Two segments of a folding spirit level are joined by a link that each can swing 93° either way, and that must hold any angle by friction, at 0.3 to 1 N m a pivot once settled. Taking the midpoint between the pins, at the height of the ABS pads under the link, as datum, the pins stand at x = ±11.25 mm; each is 5.04 mm thick from 24.1 down to 20.3 mm and 4.84 mm below that, and its 8 mm shoulder at 24.1 mm presses a disc spring (15 mm across, 0.95 mm high free, 0.6 mm fitted) on the link with 170 N. The pads are 19 mm across, the fork above begins at 24.7 mm, its end wall stands 11.1 mm from the pin, and the segments are 22 mm thick; 400,000 links a year, used at 0 to 50 °C.

Acetal slides dry on both the steel and the ABS, and moulds to shape without machining. The bore is 5.0 mm, with a 4.8 mm foot only 1.5 mm long. Each pin is thus 0.04 mm tight at two seats 20 mm apart, which keep the link square, and runs clear between them.

Underneath, a relief 15.3 mm across and 0.3 mm deep leaves contact only on an outer ring. That gives 170 N × 0.25 × 8.6 mm = 0.37 N m; a full face would act at about 6.7 mm. The recess above is 0.9 mm deep and takes the spring. If the link is turned over, springs in the shallow relief stand 25.05 mm high and cannot enter the fork.

The body is 24.4 mm high, split into five leaves, 3 mm at the root, because a solid block would sink. They taper outward by 1° for release, and two 13 mm bosses and a web tie them. Two side cores form the bores and end faces.

CAD program (CadQuery, mm):

```python
"""Link, with x from pin to pin and y up. The origin is at its mid-height, 12.2 mm above the pads it stands on."""

import cadquery as cq

PITCH = 120
LINK_SPAN = 22.5  # just over one thickness, so that frames fold face to face
CORNER_R = 0.6
WEB = 2.5
BOSS_D = 13
BORE = 4.8  # for the pin's shank, in the link's foot and the lower lug
LINK_W, LINK_H = 21.5, 24.4  # it stands on the lower lug's pad and clears the upper lug
LEAVES, LEAF, LEAF_R, LEAF_DRAFT = 5, 3, 1, 1
RECESS_D, RECESS_DEEP = 15.3, 0.9  # takes the spring above
RELIEF_DEEP = 0.3  # leaves a friction ring below; too shallow for the spring, so the link goes in one way up
NECK_BORE, FOOT = 5, 1.5  # the bore is wider above its foot: it fits the pin's neck, and clears the shank
LEAD_IN, LEAD_ANGLE = 0.3, 20
SPRING_Y = LINK_H / 2 - RECESS_DEEP

pitch = (LINK_H - LEAF) / (LEAVES - 1)

# The front half: a round-ended block, slotted into leaves
slots = (
    cq.Workplane("XY")
    .rarray(1, pitch, 1, LEAVES - 1)
    .rect(PITCH, pitch - LEAF)
    .extrude(LINK_W, taper=-LEAF_DRAFT, combine=False)
)
leaves = (
    cq.Workplane("XZ")
    .slot2D(LINK_SPAN + LINK_W, LINK_W)
    .extrude(LINK_H / 2, both=True)
    .intersect(cq.Workplane("XY").box(PITCH, PITCH, LINK_W, centered=(True, True, False)))
    .cut(slots)
    .faces(">Z")
    .edges("|X")
    .fillet(LEAF_R)
    .mirror("XY", union=True)
)

# Two bosses and a web tie the leaves together
tie = (
    cq.Workplane("XZ")
    .rarray(LINK_SPAN, 1, 2, 1)
    .circle(BOSS_D / 2)
    .extrude((LINK_H - LEAF) / 2, both=True)
    .union(cq.Workplane("XY").box(LINK_SPAN, LINK_H - LEAF, WEB))
    .edges("|Y")
    .filter(lambda e: abs(e.Center().x) < LINK_SPAN / 2)
    .fillet(CORNER_R)
)
link = leaves.union(tie)

# Stepped bores, with the friction ring's relief below and the spring's recess and a lead-in above
link = (
    link.copyWorkplane(cq.Workplane("XZ", origin=(0, -LINK_H / 2, 0)))
    .rarray(LINK_SPAN, 1, 2, 1)
    .cboreHole(BORE, RECESS_D, RELIEF_DEEP, LINK_H / 2)
    .copyWorkplane(cq.Workplane("ZX", origin=(0, LINK_H / 2, 0)))
    .rarray(1, LINK_SPAN, 1, 2)
    .cboreHole(NECK_BORE, RECESS_D, RECESS_DEEP, LINK_H - RELIEF_DEEP - FOOT)
    .copyWorkplane(cq.Workplane("ZX", origin=(0, SPRING_Y, 0)))
    .rarray(1, LINK_SPAN, 1, 2)
    .cskHole(NECK_BORE, NECK_BORE + 2 * LEAD_IN, LEAD_ANGLE, SPRING_Y)
)

result = link
```
